Our 12 V boat motor needs a holder for each carbon brush, 48 a year. It passes 50 A from the brush's braid to a lead.

Measure from the motor's axis. The commutator is 26 mm in diameter. The brush is 10 mm wide and 20 mm high; its back lies at 28 mm when new, and it wears by 7 mm. A coil spring 9 mm across pushes it and needs 9.5 mm behind a new brush. The holder is screwed with M3 from below on a flat insulating plate, which the brush may slide on. Round it all is a steel shell with an 84 mm bore; keep 2 mm away.

The lead has an M6 ring terminal, and the braid is 2.5 mm thick. It leaves the top of a new brush at 26 mm. The brush must be held back while the armature goes in; for that it has a 2 mm hole in one side, at 22 mm when new and 14 mm above the plate.

The holder is itself the conductor, so I mill it from C360 brass, which conducts, solders and cuts well. It is open below: the insulating plate forms the fourth wall, and the way can be milled from one side.

The way is 10.15 mm wide and 20.15 mm high and ends at 37.5 mm, which gives the spring its 9.5 mm. The cutter runs out sideways there, so the spring seats on a flat. The back wall, 2 x 23 mm, alone carries 50 A at about 1.1 A/mm².

One side wall is nearly 11 mm thick for the M6 terminal screw. The braid is soldered into a 3 mm hole in the top, so no current relies on the M3 screws. A slot lets the braid travel, and its inner end stops a worn brush.

A 2 mm cross hole takes a wire that holds the brush back. Cut corners keep 2 mm to the shell.

CAD program (FreeCAD, mm):

```python
"""Brush holder. Open toward the plate, which is the fourth wall of the brush's way. The lead's lug is screwed on its side, and the brush's braid is soldered into its top."""

import FreeCAD as App
import Part
from FreeCAD import Vector

SIDES = (-1, 1)  # toward -x and +x
PITCH = {3: 0.5, 4: 0.7, 5: 0.8, 6: 1, 8: 1.25, 10: 1.5, 12: 1.75}  # metric coarse
BRUSH_W = 10
BRUSH_H = 20
BRUSH_WEAR = 7
HOLDER_X0, HOLDER_X1, HOLDER_Y0, HOLDER_Y1, HOLDER_H, HOLDER_BACK = -12, 16, 14.5, 39.5, 23, 37.5
HOLDER_SCREW, HOLDER_THREAD, HOLDER_PLAY, HOLDER_R = (8.5, 26), 9, 0.15, 2
KEEPER, KEEPER_D, KEEPER_LIFT = (22, 14), 2, 1.5  # a wire through holder and brush holds it back while the armature goes in
TERMINAL = (22, 17)  # M6, in the holder's thick wall
BRAID_Y, BRAID_SLOT, BRAID_SEAT, BRAID_SEAT_D, BRAID_SEAT_L = 26, 4, (-8.5, 32), 3, 8
BRUSH_SPRING = dict(wire=0.6, outer=9, active_coils=7, free_length=30)  # 5.6 N on a new brush, 3.7 N on a worn one


def post(d, z0, z1, spots=((0, 0),)):
    """Round bosses or holes along z, at spots (x, y)."""
    return [Part.makeCylinder(d / 2, z1 - z0, Vector(x, y, z0)) for x, y in spots]


def post_x(d, x0, x1, spots=((0, 0),)):
    """The same along x, at spots (y, z)."""
    return [Part.makeCylinder(d / 2, x1 - x0, Vector(x0, y, z), Vector(1, 0, 0)) for y, z in spots]


def slot(start, end, width, height):
    """A round-ended slot from z = 0 up, between the centres (x, y) of its ends."""
    a, b = Vector(*start, 0), Vector(*end, 0)
    along = (b - a).normalize() * (width / 2)
    across = Vector(-along.y, along.x, 0)
    wire = Part.Wire([
        Part.LineSegment(a - across, b - across).toShape(),
        Part.Arc(b - across, b + along, b + across).toShape(),
        Part.LineSegment(b + across, a + across).toShape(),
        Part.Arc(a + across, a - along, a - across).toShape(),
    ])
    return Part.Face(wire).extrude(Vector(0, 0, height))


def tapped(d, deep, z, spots=((0, 0),), way=-1):
    """Blind threads from the face at z: the tap drill goes three pitches deeper."""
    holes = []
    for size, length in ((d, deep), (d - PITCH[d], deep + 3 * PITCH[d])):
        holes += post(size, *sorted((z, z + way * length)), spots)
    return holes


HOLDER_SCREWS = [(k * HOLDER_SCREW[0], HOLDER_SCREW[1]) for k in SIDES]
HOLDER_PLAN = [(HOLDER_X1, HOLDER_Y0), (HOLDER_X1, HOLDER_Y1 - 3.5), (6, HOLDER_Y1), (-6, HOLDER_Y1), (HOLDER_X0, HOLDER_Y1 - 2), (HOLDER_X0, HOLDER_Y0)]
BRAID_RUN = (BRAID_Y - BRUSH_WEAR, BRAID_Y + KEEPER_LIFT)  # the slot's inner end stops a worn brush

plan = Part.makePolygon([Vector(x, y, 0) for x, y in HOLDER_PLAN + HOLDER_PLAN[:1]])
holder = Part.Face(plan).extrude(Vector(0, 0, HOLDER_H))

way_w, way_h, way_end = BRUSH_W + HOLDER_PLAY, BRUSH_H + HOLDER_PLAY, HOLDER_BACK - HOLDER_R
cuts = [Part.makeBox(way_w, way_end, way_h, Vector(-way_w / 2, 0, 0))]
# the cutter runs out sideways, so that the spring seats on a flat
cuts.append(slot((-BRUSH_SPRING["outer"] / 2, way_end), (BRUSH_SPRING["outer"] / 2, way_end), 2 * HOLDER_R, way_h))
cuts.append(slot((0, BRAID_RUN[0]), (0, BRAID_RUN[1]), BRAID_SLOT, HOLDER_H))
cuts += post(BRAID_SEAT_D, HOLDER_H - BRAID_SEAT_L, HOLDER_H, [BRAID_SEAT])
cuts += tapped(3, HOLDER_THREAD, 0, HOLDER_SCREWS, 1)
cuts += post_x(6, 0, HOLDER_X1, [TERMINAL])
cuts += post_x(KEEPER_D, HOLDER_X0, 0, [(KEEPER[0] + KEEPER_LIFT, KEEPER[1])])
for tool in cuts:
    holder = holder.cut(tool)

result = holder.removeSplitter()
Part.show(result)
```
